Closes the battery hatch under a toy drone; 100,000 a year. Positions are from the base's centre at floor level, x forward.
- Hatch recess, 1 mm deep: 22.6 x 41.6 mm (long side across), with an extension 25.6 mm across to x = -18.8 and a round end of radius 4.3 at x = 15.5.
- Behind the edge at x = -18.8, two pockets 3.8 mm wide at y = ±9, from z = 1 to 3.
- Screw at x = 15.5: M2 x 6, head 3.8 x 1.3 mm, neck 1.4 mm thick for 2.4 mm, into a thread from z = 4.1 to 7.1. A 3.6 x 0.4 mm washer goes on the neck. The screw must stay with the door when open.
- Above the door's hole, a 6.4 mm recess reaches z = 2.5. From there a 4 mm recess goes on to z = 3.1, with room for the washer.
- It carries a 10.5 g cell on a 14 mm foam pad. The cell warms up in flight.
- Nothing may stand below the floor.

The door fills its recess with 0.1 mm to spare all round and is 1 mm thick, so it lies flush with the sole. Two tabs on the rear edge hook about 1.5 mm over the sole, which leaves a single screw to undo.

That screw sits in a 4.2 mm well with its seat at z = 1.5, so the 1.3 mm head stays 0.2 mm above the floor. The well's floor is 1 mm thick and ends at z = 2.5, where the washer lies on it. Head and washer can't pass the 2.1 mm hole, so the screw stays with the door.

Eight slots, 14 x 1.3 mm, let the cell's heat out on both sides of the foam pad.

ABS in a two-plate mould is enough: the tabs and the well both rise from the inner face, so nothing needs a slide.

The model, in build123d:

```python
"""Battery door."""

import functools
import math
from build123d import *

RIB_T = 1.2
RIB_DRAFT = 0.6
PLAY = 0.1
BASE_WALL = 1
BAY = (21, 40, 9.5)
POCKET_X, POCKET_W, DOOR_LAP, DOOR_CORNER_R = -18, 24, 0.7, 2
DOOR_SCREW_X, DOOR_EAR_R, DOOR_SEAT_Z, DOOR_WELL_D = 15.5, 4.2, 1.5, 4.2
DOOR_SCREW_D = 2
DOOR_TAB_Y, DOOR_TAB_W, DOOR_TAB_L = 9, 3.4, 1.6
VENT_L, VENT_W, VENT_YS = 14, 1.3, (9.5, 12, 14.5, 17)


def tan(angle):
    return math.tan(math.radians(angle))


BAY_TOP = BASE_WALL + BAY[2]
KEEPER_Z = DOOR_SEAT_Z + BASE_WALL
UP = (Align.CENTER, Align.CENTER, Align.MIN)


def peg(d, z0, z1, at=(0, 0), draft=RIB_DRAFT):
    """A round boss or core pin of diameter d at z0, which narrows toward z1."""
    height = abs(z1 - z0)
    plane = Plane((*at, z0), z_dir=(0, 0, z1 - z0))
    return Solid.make_cone(d / 2, d / 2 - height * tan(draft), height, plane) if draft else Solid.make_cylinder(d / 2, height, plane)


def hatch_outline(grow, ear=True):
    """The opening for the battery and its plug, grown all round; with the ear for the door's screw."""
    radius = DOOR_CORNER_R + grow - DOOR_LAP
    with BuildSketch() as outline:
        RectangleRounded(BAY[0] + 2 * grow, BAY[1] + 2 * grow, radius)
        with Locations((POCKET_X - grow, 0)):
            RectangleRounded(-POCKET_X, POCKET_W + 2 * grow, radius, align=(Align.MIN, Align.CENTER))
        if ear:
            SlotCenterPoint((DOOR_SCREW_X / 2, 0), (DOOR_SCREW_X, 0), 2 * (DOOR_EAR_R + grow - DOOR_LAP))
    return outline.sketch


@functools.cache
def make_battery_door():
    screw = (DOOR_SCREW_X, 0)
    with BuildPart() as door:
        with BuildSketch():
            add(hatch_outline(DOOR_LAP))
            with Locations([(0, side * y) for y in VENT_YS for side in (1, -1)]):
                SlotOverall(VENT_L, VENT_W, mode=Mode.SUBTRACT)
        extrude(amount=BASE_WALL)
        with Locations([(POCKET_X - DOOR_LAP, side * DOOR_TAB_Y, BASE_WALL) for side in (1, -1)]):
            Box(2 * DOOR_TAB_L, DOOR_TAB_W, RIB_T, align=UP)
        add(peg(DOOR_WELL_D + 2 * BASE_WALL, BASE_WALL, KEEPER_Z, screw, 0))
        add(peg(DOOR_WELL_D, 0, DOOR_SEAT_Z, screw, 0), mode=Mode.SUBTRACT)
        add(peg(DOOR_SCREW_D + PLAY, 0, BAY_TOP, screw, 0), mode=Mode.SUBTRACT)
    return door.part


result = make_battery_door()
```
